A robot's turret must be caught about one degree past half a turn, whichever way it goes. It does this by tipping a hinged pin on the fixed base until the pin jams. Design the piece on the turret that pushes the pin.

- Seat: a flat, upright face on the turret. From its middle: M16 threads 28 deep at 134 to each side, and 20 mm dowels standing 20 out at 85 to each side, all on the level centre line.
- Pin: 60 diameter, 343 from the turret's axis. At exactly half a turn its upright axis lies 65 to the left of the seat's middle, as one faces the seat, and 10 out from the face. Its top is 48 below the centre line and its hinge 340 below. It jams at 13°.
- Push: 36 kN from the drive, 118 kN in a crash, sideways along the seat.
- Quantity: 150 a year.

The pin leans away as it is pushed, so the dog touches it with its lowest edge. I end the dog 98 below the centre line, 242 above the hinge. There the jammed pin's near side is 242 x tan 13° − 30 / cos 13° = 25 past its upright axis. The 4 mm radius on the dog's edge adds 1. A dog 40 wide, centred on that axis, arrives 6 mm past half a turn, or one degree, from either side.

Dog and mounting block are one piece, 320 x 123 x 70, milled from quenched and tempered 42CrMo4 plate, so no joint lies in the bending path. Where the 20 mm root radii begin, 118 kN on a 53 lever gives 118,000 x 53 / 18,667 = 335 MPa in bending. The pin presses 25 off the middle of the dog's depth, and that twist adds about 110 MPa of shear. Together they come to about 385 MPa, and this steel, so treated, yields at about 550 in this thickness.

The dowels take the blow: 59 kN each along the seat and 68 kN from the tilt, together 90 kN or about 290 MPa. The two M16 screws, sunk 38 deep, only hold the block on.

The model, in CadQuery:

```python
"""Stop dog. The origin is the middle of the seat; as one faces the seat, x runs right, y up and z out from the turret."""

import cadquery as cq

PITCH = 2
CLEARANCE = 17.5
HEAD = 24  # ISO 4762

DOWEL_FIT = 0.03
BLOCK_SCREWS, DOG_DOWELS, DOG_DOWEL = [(-134, 0), (134, 0)], [(-85, 0), (85, 0)], (20, 40)
BLOCK_LONG, BLOCK_HIGH, BLOCK_OUT, BLOCK_HEADS = 320, 50, 70, 32
BLOCK_TAP, BLOCK_THREAD = 16, 24
DOG_X = -65
DOG_WIDE = 40
DOG_LOW = -98


def drill(*profile):
    """A half section (r, z), revolved about z."""
    return cq.Workplane("XZ").polyline(profile).close().revolve(360, (0, 0), (0, 1))


# Block and dog
under = -BLOCK_HIGH / 2
block = (
    cq.Workplane("XY")
    .box(BLOCK_LONG, BLOCK_HIGH, BLOCK_OUT, centered=(True, True, False))
    .edges("|Z")
    .fillet(6)
)
dog = (
    cq.Workplane("XY", origin=(DOG_X, DOG_LOW, 0))
    .box(DOG_WIDE, -DOG_LOW, BLOCK_OUT, centered=(True, False, False))
    .faces("<Y")
    .edges("|Z")
    .fillet(4)
)
inner_corners = cq.selectors.BoxSelector(
    (DOG_X - DOG_WIDE / 2 - 1, under - 1, 0),
    (DOG_X + DOG_WIDE / 2 + 1, under + 1, BLOCK_OUT),
)
body = block.union(dog).edges("|Z").edges(inner_corners).fillet(20)

# Counterbored screw holes
body = (
    body.union(cq.Workplane("XY").newObject([body.val()]))
    if False
    else body
)
body = body.cut(
    cq.Workplane("XY").pushPoints(BLOCK_SCREWS).circle(CLEARANCE / 2).extrude(BLOCK_OUT)
).cut(
    cq.Workplane("XY", origin=(0, 0, BLOCK_HEADS))
    .pushPoints(BLOCK_SCREWS)
    .circle(HEAD / 2 + 1)
    .extrude(BLOCK_OUT - BLOCK_HEADS)
)

# Tapped hole in the outer face
r = (BLOCK_TAP - PITCH) / 2
thread_end = BLOCK_OUT - BLOCK_THREAD
drill_end = thread_end - 3 * PITCH
body = body.cut(
    drill(
        (0, BLOCK_OUT),
        (BLOCK_TAP / 2, BLOCK_OUT),
        (BLOCK_TAP / 2, thread_end),
        (r, thread_end),
        (r, drill_end),
        (0, drill_end - 0.6 * r),
    )
)

# Reamed dowel holes in the seat
r = (DOG_DOWEL[0] + DOWEL_FIT) / 2
depth = DOG_DOWEL[1] / 2 + 2
dowel_hole = drill((0, 0), (r, 0), (r, depth), (0, depth + 0.6 * r))
for x, y in DOG_DOWELS:
    body = body.cut(dowel_hole.translate((x, y, 0)))

result = body
```
